Needed: the door's half of a concealed hinge for a switchgear enclosure, three to a door, 60,000 a year. Positions are from the pin's axis.
- It sits in the door's folded edge, of 1.5 mm steel. The inside of the side return is 5.7 mm outwards. The inside of a chamfer, sloped at 40° to the door's face, is 5.5 mm away, and runs on flat for 8.4 mm towards the door's middle.
- Two plastic bushes, 6 mm outside, go 5.5 mm into its ends. Their flanges are 0.5 mm thick.
- The box's half leaves a gap 24.5 mm high and 6 mm in radius. End play is to be 1.5 mm.
- Loads: 395 N down and 165 N sideways. A 40 N push on the open door, against its stop, gives 40 x 591 / 6.45 / 3 = 1,220 N on each pin.
- Hosed and dusty surroundings.

The space between pin and door sets this part: 5.5 mm to the chamfer. A 6 mm bore for the bushes and 2.5 mm of steel give a radius of 3 + 2.5 = 5.5 mm, so the knuckle touches the chamfer and stands 0.2 mm off the return, close enough to weld along it.

I stamp it from S355 and curl it in a progressive die. With the door pushed against its stop, the curl bends by at most 1,220 x 4.25 / (22 x 2.5² / 6) = 226 MPa, which mild sheet steel would not safely bear.

The curl runs through 280°. The slot left open beside the tail is about 2 mm wide, so a 6 mm bush can't slip out sideways. A flat tail of 6 mm lies on the chamfer. The curl's end overhangs all but 0.6 mm of it, so a spot welder's electrode can't reach it. A 2 mm fillet weld along the tail's end holds it instead, on the 8.4 - 6 = 2.4 mm of flat chamfer left there.

The height is 22 mm: the gap of 24.5 mm, less two flanges and 1.5 mm of play. It is powder coated with the door, its bore masked for the bushes.

CAD program (FreeCAD, mm):

```python
"""Door leaf. Its tail lies on the inside of the door's chamfer, and its knuckle against the return."""

import math

import FreeCAD as App
import Part
from FreeCAD import Vector

LEAF_T = 2.5
CURL = 280
TAIL = 6
KNUCKLE = 22
BUSH_D = 6

r_in = BUSH_D / 2
r_out = r_in + LEAF_T
z0 = -KNUCKLE / 2


def on_curl(radius, angle):
    """Point of the knuckle, at an angle from where the curl starts."""
    a = math.radians(angle - 90)
    return Vector(radius * math.cos(a), radius * math.sin(a), z0)


tail_out = Vector(-TAIL, -r_out, z0)
tail_in = Vector(-TAIL, -r_in, z0)
start_out, mid_out, end_out = [on_curl(r_out, a) for a in (0, CURL / 2, CURL)]
start_in, mid_in, end_in = [on_curl(r_in, a) for a in (0, CURL / 2, CURL)]

section = Part.Wire([
    Part.LineSegment(tail_out, start_out).toShape(),
    Part.Arc(start_out, mid_out, end_out).toShape(),
    Part.LineSegment(end_out, end_in).toShape(),
    Part.Arc(end_in, mid_in, start_in).toShape(),
    Part.LineSegment(start_in, tail_in).toShape(),
    Part.LineSegment(tail_in, tail_out).toShape(),
])
leaf = Part.Face(section).extrude(Vector(0, 0, KNUCKLE))

result = leaf
Part.show(result)
```
